What's wanted is the sheet for a ten-pole rotor core, 1.84 million a year, all to one drawing. The core is 46 mm long and made of two halves, front and rear, each with its own row of ten magnets. To cut cogging, the rear row must stand 3° round from the front row.

Each magnet is 20 mm wide with a flat underside, which lies 33.05 mm from the axis on 0.05 mm of glue. The magnets must be located sideways while the glue sets. The shaft's seat is knurled to 30.05 mm, and the core has to pass 24.84 N m to it at up to 3,000 rpm. The press needs something to line each half up by.

The sheet is 0.5 mm electrical steel, interlocked in the die into two stacks of 46 sheets.

Its outline has ten flats at 33 mm from the axis, one under each magnet. Between them stand ribs 0.6 mm high, leaving pockets 20.2 wide, so a magnet has 0.1 mm of play at each side while the glue sets. The 30 mm bore is 0.05 tight on the knurl.

Five 5 mm holes on a 48 mm circle line the stacks up. That circle lies midway between bore and flats, with 6.5 mm of iron on each side. Five interlocks sit on the same circle between the holes.

One die makes both halves because the poles stand 1.5° off the holes. Turn the front stack over, line up the holes, and its poles stand 1.5° the other way, which makes the 3°.

The part in build123d (millimetres):

```python
"""Rotor lamination. The poles stand half the stagger off the stacking holes, so the front stack is simply turned over."""

import math
from build123d import *

SHEET = 0.5
INTERLOCK_D, INTERLOCK_PIT, INTERLOCK_PEG, INTERLOCK_FIT = 1.5, 0.3, 0.25, 0.02
POLES = 10
STAGGER = 3
CORE_FLAT = 33
CORE_BORE = 30
MAGNET_W = 20
MAGNET_RIB = 0.6
STACKING_PCD, STACKING_HOLE = 48, 5
BASE = (Align.CENTER, Align.CENTER, Align.MIN)


def polar(radius, angle):
    return radius * math.cos(math.radians(angle)), radius * math.sin(math.radians(angle))


def circle_of(pcd, count, first):
    return [polar(pcd / 2, first + 360 * k / count) for k in range(count)]


def repeated(points, count, first=0):
    """The corners of one pitch, turned round the whole circle."""
    return [(*tuple(Vector(*p[:2]).rotate(Axis.Z, first + 360 * k / count))[:2], *p[2:]) for k in range(count) for p in points]


def outline(points, plane=Plane.XY):
    """A sketch through corners (x, y), or (x, y, radius) where they are rounded."""
    with BuildSketch(plane) as sketch:
        with BuildLine():
            Polyline(*[p[:2] for p in points], close=True)
        make_face()
        for radius in sorted({p[2] for p in points if len(p) == 3}):
            corners = [Vector(*p[:2]) for p in points if p[2:] == (radius,)]
            fillet([v for v in sketch.vertices() if any((Vector(v) - c).length < 0.001 for c in corners)], radius)
    return sketch.sketch


POCKET = MAGNET_W / 2 + 0.1
CORE = repeated([(CORE_FLAT + MAGNET_RIB, -POCKET - 0.2, 0.25), (CORE_FLAT, -POCKET), (CORE_FLAT, POCKET), (CORE_FLAT + MAGNET_RIB, POCKET + 0.2, 0.25)], POLES, STAGGER / 2)
STACKING = circle_of(STACKING_PCD, POLES // 2, 0)
CORE_INTERLOCKS = circle_of(STACKING_PCD, POLES // 2, 360 / POLES)


def lamination(shape, interlocks):
    """A sheet with half-sheared pegs above and their pits below, by which the die presses it onto the stack."""
    with BuildPart() as sheet:
        extrude(shape, amount=SHEET)
        with Locations(*interlocks):
            Cylinder(INTERLOCK_D / 2, INTERLOCK_PIT, align=BASE, mode=Mode.SUBTRACT)
            with Locations((0, 0, SHEET)):
                Cylinder((INTERLOCK_D + INTERLOCK_FIT) / 2, INTERLOCK_PEG, align=BASE)
    return sheet.part


with BuildSketch() as core:
    add(outline(CORE))
    Circle(CORE_BORE / 2, mode=Mode.SUBTRACT)
    with Locations(*STACKING):
        Circle(STACKING_HOLE / 2, mode=Mode.SUBTRACT)

result = lamination(core.sketch, CORE_INTERLOCKS)
```
